Please design a sleeve for a fork-lift tine, to be carried along on a robot's turret. Three are stowed there. The robot itself is lifted by eye bolts, so a stowed sleeve bears only its own weight.

It must admit a tine 200 mm wide and 70 thick, with its mounting screws in place. Take the tine's centre line as datum.

- Two of the sleeves hang under a flat seat. It has two M12 threads, 44 apart along the tine, on a line 77 to one side of the centre line.
- The third is held from the side by two M12 screws, 26 apart along the tine and level with its middle.

One design should serve all three places. Along the tine there is room for 52 mm to either side of the screws' middle. The sleeves live in a dusty factory hall. Yearly need: 12,000.

A tine of 200 × 70 and M12 heads 12 mm high need at least 212 × 82 inside. Hollow section of 240 × 100 × 5 gives 230 × 90, so the sleeve is simply sawn from it, 100 mm long, in S235. With no load but its own weight, the 5 mm wall needs no ribs or welds. But a stowed sleeve still admits a tine, and a driver may try to lift the robot, which weighs over a tonne, by it. Neither wall nor screws are sized for that, so each sleeve carries a lasting label, "Do not lift the robot here", beside both mouths. The two labels, 100 × 40 mm each, are of yellow polyester with a clear film over the print, so that dust can be wiped off, and are stuck onto the finished paint. They sit on the broad wall that meets the hanging seat, on the half away from its screws, where the seat doesn't cover them. The sleeve that is held from the side is mounted with this wall up too, so all the labels face a driver who looks down from the truck.

One piece serves all three places because it carries both hole patterns. For the hanging seat, one broad wall has two 13.5 mm holes, 44 apart. The wall opposite has two of 19.5, which let the 18 mm screw heads and the key through.

For the side mounting, one narrow wall has two 13.5 mm holes, 26 apart. Two heads side by side span 44 mm, so the far wall gets a single slot of 50 × 30 instead of two access holes. The holes are drilled in a jig and the slot is milled.

The part in build123d (millimetres):

```python
"""Fork pocket. The tine's centre line is the z axis, from one sawn end; the hanging seat lies toward -Y, the side seat toward -X.

The -Y wall is uppermost in all three places; its +X half takes the two labels against lifting."""

import math
from collections import namedtuple
from build123d import *

STOCK = 3
LEAD_IN = 0.5
PITCH = {3: 0.5, 4: 0.7, 5: 0.8, 6: 1, 8: 1.25, 10: 1.5, 12: 1.75, 16: 2, 20: 2.5, 24: 3}
CLEAR = {3: 3.4, 4: 4.5, 5: 5.5, 6: 6.6, 8: 9, 10: 11, 12: 13.5, 16: 17.5, 20: 22}
POCKET_WIDTH = 240
POCKET_HEIGHT = 100
POCKET_WALL = 5
POCKET_LENGTH = 100
POCKET_SCREWS = ((-22, 43), (22, 43))
SIDE_POCKET_SCREWS = ((-13, 0), (13, 0))
WAYS = {"+X": (1, 0, 0), "-X": (-1, 0, 0), "+Y": (0, 1, 0), "-Y": (0, -1, 0), "+Z": (0, 0, 1), "-Z": (0, 0, -1)}
CENTRE = ((0, 0),)


def facing(way, x=0, y=0, z=0, across=None):
    """The plane through a point that looks that way."""
    return Plane((x, y, z), x_dir=across or ((0, 1, 0) if way[1] == "X" else (1, 0, 0)), z_dir=WAYS[way])


def over(plane, points=CENTRE, z=0):
    """A plane at each point, z above the given one and looking the same way."""
    return [Plane(plane.location * Pos(u, v, z)) for u, v in points]


def under(plane, points=CENTRE, z=0):
    """The same, looking the other way."""
    return [Plane(p.location * Rot(180, 0, 0)) for p in over(plane, points, z)]


def polar(radius, angle):
    return radius * math.cos(math.radians(angle)), radius * math.sin(math.radians(angle))


def frame_of(u0, u1, v0, v1, radius=0):
    return [(u0, v0, radius), (u1, v0, radius), (u1, v1, radius), (u0, v1, radius)]


def outline(plane, points):
    """A sketch through corners (u, v) or (u, v, radius); one that is drawn already is only placed."""
    if isinstance(points, Face):
        return points.moved(plane.location)
    flat = [Vector(p[0], p[1]) for p in points]
    if sum(a.cross(b).Z for a, b in zip(flat, flat[1:] + flat[:1])) < 0:
        points, flat = points[::-1], flat[::-1]
    bends = []
    for k, corner in enumerate(flat):
        radius = points[k][2] if len(points[k]) > 2 else 0
        back, on = ((flat[i % len(flat)] - corner).normalized() for i in (k - 1, k + 1))
        half = math.acos(max(-1, back.dot(on))) / 2
        bends.append([corner + back * radius / math.tan(half), corner + (back + on).normalized() * (radius / math.sin(half) - radius),
                      corner + on * radius / math.tan(half)] if radius else [corner])
    edges = []
    for bend, following in zip(bends, bends[1:] + bends[:1]):
        edges += [Edge.make_three_point_arc(*bend)] if len(bend) == 3 else []
        edges += [Edge.make_line(bend[-1], following[0])] if (bend[-1] - following[0]).length > 1e-6 else []
    return Face(Wire(edges)).moved(plane.location)


def sector(plane, radii, arc, corner=0):
    """A sketch of a part of a ring, evenly about the plane's +x."""
    inner, outer = ([polar(radius, k * side * arc / 2) for k in (-1, 0, 1)] for radius, side in zip(radii, (-1, 1)))
    face = Face(Wire([Edge.make_three_point_arc(*outer), Edge.make_line(outer[2], inner[0]), Edge.make_three_point_arc(*inner), Edge.make_line(inner[2], outer[0])]))
    return (face.fillet_2d(corner, face.vertices()) if corner else face).moved(plane.location)


def slab(plane, points, z0, z1, taper=0, mode=Mode.ADD):
    """Extrudes an outline from z0 to z1 of its plane."""
    extrude(outline(plane.offset(z0), points), amount=z1 - z0, taper=taper, mode=mode)


def turn(plane, rows, mode=Mode.ADD):
    """Revolves rows of (diameter, z) or (diameter, z, radius) about the plane's normal."""
    section = outline(Plane(plane.location * Plane.XZ.location), [(row[0] / 2, *row[1:]) for row in rows])
    revolve(section, Axis(plane.origin, plane.z_dir), mode=mode)


def drum(plane, diameter, z0, z1, bore=0, mode=Mode.ADD):
    turn(plane, [(bore, z0), (diameter, z0), (diameter, z1), (bore, z1)], mode)


Cut = namedtuple("Cut", "kind at size depth inner", defaults=(0,))
EDGES = {"rim": (1, -1), "mouth": (-1, -1), "far rim": (1, 1)}  # the way that a broken edge runs from its face: outward, and toward the tool


def pad(at, width, height, depth=STOCK + 1, radius=11):
    return Cut("pad", at, (width, height), depth, radius)


def drilled(at, diameter, depth):
    return Cut("drill", at, diameter, depth)


def pilot_hole(cut):
    """Diameter and full depth of the drill that opens a hole."""
    if cut.kind == "tap":
        pitch = cut.inner or PITCH[cut.size]
        return cut.size - pitch, cut.depth + 2 * pitch
    return (round(cut.size, 1) - (0.25 if cut.size > 13 else 0.15), cut.depth + 1) if cut.kind == "ream" else (cut.size, cut.depth)


def room_of(cut):
    """What one feature takes away."""
    size, depth, inner = cut.size, cut.depth, cut.inner
    with BuildPart() as room:
        if cut.kind in ("pad", "slit"):
            slab(Plane.XY, frame_of(-size[0] / 2, size[0] / 2, -size[1] / 2, size[1] / 2, inner), 0, depth)
        elif cut.kind == "sweep":
            extrude(sector(Plane.XY, *size, inner), amount=depth)
        elif cut.kind in ("face", "groove"):
            drum(Plane.XY, size, 0, depth, inner)
        elif cut.kind == "back":
            drum(Plane.XY, size, -depth, 0, inner)
        elif cut.kind in EDGES:
            outward, upward = EDGES[cut.kind]
            beyond = size + outward * STOCK
            turn(Plane.XY, [(size - outward * 2 * depth, 0), (beyond, 0), (beyond, upward * (depth + STOCK / 2))])
        elif cut.kind == "seat":
            turn(Plane.XY, [(inner, 0), (size, 0), (size, depth - LEAD_IN), (size + 2 * LEAD_IN, depth), (inner, depth)])
        elif cut.kind == "spigot":
            turn(Plane.XY, [(inner, 0), (size, 0), (size, depth), (inner - 2 * LEAD_IN, depth), (inner, depth - LEAD_IN)])
        else:
            drill, deep = pilot_hole(cut)
            wall = [(size, -depth), (drill, -depth), (drill, -deep)] if cut.kind == "tap" else [(size, -deep)]
            turn(Plane.XY, [(0, 0), (size, 0), *wall, (0, -deep - 0.3 * drill)])
    return room.part


def machine(cuts):
    rooms = [(room_of(cut), cut.at) for cut in cuts]
    if rooms:
        add([room.moved(plane.location) for room, planes in rooms for plane in planes], mode=Mode.SUBTRACT)


Tube = namedtuple("Tube", "width height wall radius length cuts", defaults=((),))
POCKET_FACE = facing("+Y", -POCKET_WIDTH / 2, -POCKET_HEIGHT / 2, POCKET_LENGTH / 2, across=(0, 0, 1))
POCKET_SIDE = facing("+X", -POCKET_WIDTH / 2, 0, POCKET_LENGTH / 2, across=(0, 0, 1))
POCKET_EYE = pad([facing("+X", POCKET_WIDTH / 2 - POCKET_WALL - 1, 0, POCKET_LENGTH / 2)], 30, 50, POCKET_WALL + 1, 15)
FORK_POCKET = Tube(POCKET_WIDTH, POCKET_HEIGHT, POCKET_WALL, 8, POCKET_LENGTH,
                   [drilled(under(POCKET_FACE, POCKET_SCREWS) + under(POCKET_SIDE, SIDE_POCKET_SCREWS), CLEAR[12], POCKET_WALL + 1),
                    drilled(over(POCKET_FACE, POCKET_SCREWS, POCKET_HEIGHT), 19.5, POCKET_WALL + 1), POCKET_EYE])
tube = FORK_POCKET

with BuildPart() as piece:
    with BuildSketch():
        RectangleRounded(tube.width, tube.height, tube.radius)
        RectangleRounded(tube.width - 2 * tube.wall, tube.height - 2 * tube.wall, tube.radius - tube.wall, mode=Mode.SUBTRACT)
    extrude(amount=tube.length)
    machine(tube.cuts)

result = piece.part
```
